A furnace vessel is opened after every campaign by lifting its upper sections off. This ring is the foot of such a section. It must find its seat when an arm lowers it up to 7 mm off centre.

The fixed flange below is 1,750 mm across. From its joint face rises a spigot 1,623 mm across and 12 high, whose top 5 mm taper inward by 3 mm. An O-ring lies in a groove from 1,650 to 1,676 mm. A 12 mm dowel, 857 mm from the axis, stands 20 mm proud and sets the angle.

Above, the ring closes the water space between two walls, one 1,600 mm inside and 1,624 outside, the other 1,688 and 1,700. Both end 45 mm above the joint face. Inside is vacuum, so the air presses the joint shut with 1 bar over the seal's area. The water keeps the ring cool. Each vessel has two such joints, which makes 600 rings a year.

The joint has to guide itself, so the recess is looser than a machine fit: 1,626 mm across and 12.5 deep, with a mouth that widens by 3 mm a side. The two tapers and 1.5 mm of play together catch a section that comes down 7.5 mm off centre.

The dowel meets its hole first, because it stands higher than the spigot. The hole is 18 mm wide with a 30 mm countersunk mouth, which catches the dowel from 9 mm off. It leaves 3 mm round the dowel, whose top is past the countersink 2 mm before the spigot enters. So when a section comes down 7 mm off toward the dowel or away from it, the dowel pushes it the first 4 mm and the spigot centres the rest. In the closed joint the dowel only sets the angle.

The seal needs just a flat face here. Air presses with π/4 × 1,650² × 0.1 = 214 kN, or 0.9 MPa on the 245,000 mm² that touch.

The ring is 304L, turned to 1,600 mm bore, 1,750 outside and 45 high from a rolled ring with stock on every side. The joint face and the recess keep 3 mm of it until both walls are welded on, since welding warps the ring. Then they are turned to size in one setting, and the dowel's hole is bored last, since welding can shift it.

The model, in build123d:

```python
"""Recess flange. With the spigot's lead-in, its own finds the joint from 7.5 off centre."""

from build123d import *

BARREL_BORE = 1600
RING_D = 1750
SPIGOT_D = 1623
JOINT_SPIGOT_H, JOINT_PLAY, JOINT_LEAD = 12, 3, (3, 5)  # of the two joints that are opened; the lead-in is wide, high
RING_T = 45
JOINT_PIN = Vector(-857, 0, 0)
JOINT_PIN_HOLE, JOINT_PIN_MOUTH = (18, 23), 30  # the mouth finds the dowel from 9 off, before the spigot enters


def outline(corners, plane=Plane.XY):
    """A sketch through corners (u, v), or (u, v, radius) where they are rounded."""
    with BuildSketch(plane) as sketch:
        Polygon(*[corner[:2] for corner in corners], align=None)
        for u, v, *radius in corners:
            if radius and radius[0]:
                fillet(sketch.vertices().sort_by_distance((u, v, 0))[0], radius[0])
    return sketch.sketch


def half_section(corners):
    """A sketch of (radius, z) corners, to revolve about z."""
    return outline(corners, Plane.XZ)


def barrel_ring(outside, step):
    """A flange whose joint face is at z = 0 and looks up; step has the corners of its spigot or recess, from that face on."""
    bore = BARREL_BORE / 2
    with BuildPart() as piece:
        revolve(half_section([(bore, -RING_T), (outside / 2, -RING_T), (outside / 2, 0), *step, (bore, step[-1][1])]), Axis.Z)
    return piece.part


r = (SPIGOT_D + JOINT_PLAY) / 2
with BuildPart() as piece:
    add(barrel_ring(RING_D, [(r + JOINT_LEAD[0], 0), (r, -JOINT_LEAD[1]), (r, -JOINT_SPIGOT_H - 0.5)]))
    with Locations(JOINT_PIN):
        CounterSinkHole(JOINT_PIN_HOLE[0] / 2, JOINT_PIN_MOUTH / 2, JOINT_PIN_HOLE[1], 90)

result = piece.part
```
